The battery of a hangar robot slides out sideways at every shift change. A cover is needed for the opening on each side, two a year in all.

- Steel posts frame the opening. They run from 472 to 512 mm either side of its middle and from 115 to 490 mm above the floor.
- A steel rail joins them at 440 to 490 mm. Its face is flush with theirs.
- Two screw heads, 9 mm across, stand on the rail 330 mm either side of the middle and 478 mm up. The cover's top edge belongs just under them.
- One person takes it off and puts it back by hand, without tools.
- It carries no load but knocks, and should not drum or sag.
- It may stand up to 35 mm proud of the posts.
- It should be white and wipe clean, indoors.

Two large, light shells a year suit ABS sheet, 4 mm thick, formed over a raised tool and trimmed. An injection mould would never pay.

Magnets do the holding, since the frame is steel and no tool is allowed. The lower lip widens to 497 mm either side, so an 18 mm magnet fits behind it fully on the post. Inside, the lip is 10 mm deep and the upper border 9 mm, which sets the magnets' heights. The top edge at 472 mm sits 1.5 mm below the screw heads.

Above the lip the cover reaches 480 mm either side and the opening 472 mm, so that the sides lap the posts by 8 mm. A cover of 462 mm would leave a slot 10 mm wide beside each post, from 197 to 440 mm above the floor.

A flat sheet almost a metre long would drum. The middle therefore rises to 30 mm in a sloped bulge, and the border forms a shallow tray 13 to 14 mm deep; both stiffen the sheet. Walls lean 1.2 degrees and edges are rounded, so that the sheet comes off the tool and thins less at corners. The rim is trimmed 0.3 mm clear of the steel, leaving the magnets to touch first.

The part in build123d (millimetres):

```python
"""Battery panel."""

import math
from functools import cache
from build123d import *

FRAME_LOW = 115
WALL = 4
DRAFT = 1.2
RIM_GAP = 0.3
PANEL_X = 480  # the sides lap the posts, which begin at 472
PANEL_LIP_X = 497
PANEL_LIP_TOP = 197
PANEL_TOP = 472
PANEL_H = 14
PANEL_BULGE = 30
PANEL_STEP = 14  # the lip's ears begin above the lower edge
CUT = Mode.SUBTRACT


@cache
def drill_shape(d, depth, tap, thread, sink):
    mouth = [(sink / 2, 0.5), (sink / 2, 0), ((tap or d) / 2, ((tap or d) - sink) / 2)] if sink else [((tap or d) / 2, 0.5)]
    screwed = [(tap / 2, -thread), (d / 2, -thread)] if tap else []
    points = [(0, 0.5), *mouth, *screwed, (d / 2, -depth), (0, -depth - 0.3 * d)]
    return Solid.revolve(Face(Wire.make_polygon([(r, 0, z) for r, z in points])), 360, Axis.Z)


def mouth_of(hole):
    return Location(Plane(hole.at, z_dir=-Vector(hole.along)))


def drilled(builder, *sets):
    """Cuts the holes and ends the piece, which keeps its blank and its hole table for the shop."""
    blank, holes = builder.part, [hole for some in sets for hole in some]
    if holes:
        add([mouth_of(h) * drill_shape(h.ream or h.d, h.depth, h.tap, h.thread, h.sink) for h in holes], mode=CUT, clean=False)
    part = builder.part
    part.blank, part.holes, part.fold = blank, holes, None  # the sheet is formed, not folded
    return part


def block(x0, x1, y0, y1, z0, z1, mode=Mode.ADD):
    add(Solid.make_box(abs(x1 - x0), abs(y1 - y0), abs(z1 - z0), Plane((min(x0, x1), min(y0, y1), min(z0, z1)))), mode=mode)


def outline(*corners, plane=Plane.XY):
    """A sketch through corners (x, y) or (x, y, radius)."""
    with BuildSketch(plane) as s:
        with BuildLine():
            Polyline([c[:2] for c in corners], close=True)
        make_face()
        for radius in {c[2] for c in corners if len(c) > 2 and c[2]}:
            fillet([v for v in s.vertices() if any(c[2:] == (radius,) and math.dist(c[:2], (v.X, v.Y)) < 1e-4 for c in corners)], radius)
    face = s.sketch.face()
    return face if face.normal_at().dot(plane.z_dir) > 0 else -face


def crowned(corners, z0, z1, edge, w, inset=0):
    """A drafted body within an outline by inset, with a round top edge, all set in by w. It starts below z0, where the sheet is trimmed."""
    start = z0 - 10 - w
    face = Face(outline(*corners, plane=Plane.XY.offset(start)).outer_wire().offset_2d((z0 - start) * math.tan(math.radians(DRAFT)) - w - inset))
    with BuildPart() as p:
        extrude(face if face.normal_at().Z > 0 else -face, z1 - w - start, taper=DRAFT)
        if edge:
            fillet(p.faces().sort_by(Axis.Z)[-1].edges(), edge - w)
    return p.part


def corners(x0, x1, y0, y1, radius):
    return [(x0, y0, radius), (x1, y0, radius), (x1, y1, radius), (x0, y1, radius)]


def shell(form, *trim, wall=WALL):
    add(form(0))
    add(form(wall), mode=CUT)
    block(*trim, Mode.INTERSECT)


@cache
def form_panel(w):
    """Battery panel, with the height above the floor as y."""
    x, steep, gentle = PANEL_X - 0.38 * w, 0.32 * w, 0.15 * w
    low, high = corners(6 - x, x - 6, 205 + steep, 440 - gentle, 12 - w / 2), corners(26 - x, x - 26, 230 + steep, 380 - gentle, 12 - w / 2)
    with BuildPart() as p:
        add(crowned(corners(-PANEL_LIP_X, PANEL_LIP_X, FRAME_LOW + PANEL_STEP, PANEL_LIP_TOP, 10), 0, PANEL_H, 6, w))
        add(crowned(corners(-PANEL_X - 6, PANEL_X + 6, FRAME_LOW, FRAME_LOW + 3 * PANEL_STEP, 10), 0, PANEL_H, 6, w))
        add(crowned(corners(-PANEL_X, PANEL_X, FRAME_LOW + 30, PANEL_TOP, 10), 0, PANEL_H - 1, 5, w))
        loft([outline(*low, plane=Plane.XY.offset(PANEL_H - 2 - w)), outline(*high, plane=Plane.XY.offset(PANEL_BULGE - w))], ruled=True)
    return p.part


@cache
def make_panel():
    with BuildPart() as p:
        shell(form_panel, -600, 600, 0, 600, RIM_GAP, 100)
        return drilled(p)


result = make_panel()
```
